A 500 mL acid bottle hangs beside a sheet-metal case. This part carries its weight; a separate hoop higher up keeps it upright.

- Bottle: 69 mm in diameter, bottom edge rounded 5 mm, 0.55 kg full. Its axis is 36.5 mm out from the wall, and its bottom 24 mm above the bench.
- Wall: 1.5 mm thick, with two 4.5 mm holes 51 mm apart, 22 mm above the bench and evenly either side of the bottle's axis.
- Inside the wall, each hole has room for a 0.8 mm washer and a 3.2 mm M4 nut. Behind them a tie bar crosses both holes, 7 mm in from the wall's outer face.
- Outside, a collar 9 mm long sits at each hole, threaded M4 for its first 5 mm and plain beyond.
- Spilled acid must not corrode it, and it must rinse clean.
- One per unit, 40 a year.

A shelf would hold spilled acid, so the rest is an open U of 4 mm stainless rod. The rod takes an M4 thread directly at both ends and needs no welding.

The U's half circle has a 25.5 mm radius round the bottle's axis. Its outer edge reaches 27.5 mm, inside the 29.5 mm where the bottle's flat bottom ends, so the bottle stands on its flat. The legs run straight into the two holes.

Each end passes 6.2 mm inside the wall's outer face, enough for wall, washer and nut at 5.5 mm, and 0.8 mm short of the tie bar. The thread is 11.7 mm long and ends within the collar.

Each leg carries 2.75 N, 36.5 mm from the wall. Even if the thread's core took all of that bending, it would see 100 / 3 = 33 MPa.

The part in FreeCAD (millimetres):

```python
"""Bottle rest. The origin is on the bottle's axis at the rod's centre line, 22 mm above the bench; x points to the wall, z up."""

import FreeCAD as App
import Part
from FreeCAD import Vector

CASE_W = 240
CASE_D = 93
BOTTLE_AT = (-156.5, CASE_D / 2)
WIRE_D = 4
REST_R = 25.5
WIRE_IN = 6.2
WIRE_LEG = -BOTTLE_AT[0] - CASE_W / 2 + WIRE_IN
radius = REST_R

legs = [
    Part.makeCylinder(WIRE_D / 2, WIRE_LEG, Vector(0, y, 0), Vector(1, 0, 0))
    for y in (radius, -radius)
]
section = Part.Face(Part.Wire(Part.makeCircle(WIRE_D / 2, Vector(0, radius, 0), Vector(1, 0, 0))))
bend = section.revolve(Vector(0, 0, 0), Vector(0, 0, 1), 180)
loop = bend.multiFuse(legs).removeSplitter()
ends = [e for e in loop.Edges if e.CenterOfMass.x > WIRE_LEG - 0.01]
loop = loop.makeChamfer(0.5, ends)

result = loop
Part.show(result)
```
